Where an exoskeleton's hip lever turns against its drive housing, dust could reach the bearing through the gap between two flat aluminium faces 1.35 mm apart. About the common axis, the housing has a 37 mm bearing bore in its face; the lever's face is 60 mm across and has a 44.05 mm recess with a 0.3 mm bevel at its mouth. The lever swings through 155 degrees at up to 665 degrees a second and must stay free when power fails; dust is dry, the bearing has its own seals, and 400 are needed a year.

Low drag matters more here than a tight seal, since the bearing is sealed already. That points to soft felt: it holds back dry dust, needs no lip and tolerates faces that are not quite parallel.

The ring is 1.5 mm thick in a 1.35 mm gap, a squeeze of one tenth. Its 45 mm bore clears the lever's recess, which is 44.65 mm across with its bevel, so the whole ring can be stuck to flat metal and turn with the lever. It then rubs on the plain housing face, well outside the 37 mm bore.

I keep it just 2 mm wide, 49 mm outside, because drag grows with the rubbing area. At 665 degrees a second its middle slides at 11.61 × 23.5 = 273 mm/s, which is slow for felt. Laser cutting from sheet gives the narrow ring without a punch.

The model, in OpenSCAD:

```openscad
// Dust ring.

$fn = 96;

DUST_RING = [45, 49, 1.5];  // soft felt, squeezed a tenth

eps = 0.01;

module tube(d, wall, length) {
    difference() {
        cylinder(d = d, h = length);
        translate([0, 0, -eps])
            cylinder(d = d - 2 * wall, h = length + 2 * eps);
    }
}

tube(DUST_RING[1], (DUST_RING[1] - DUST_RING[0]) / 2, DUST_RING[2]);
```
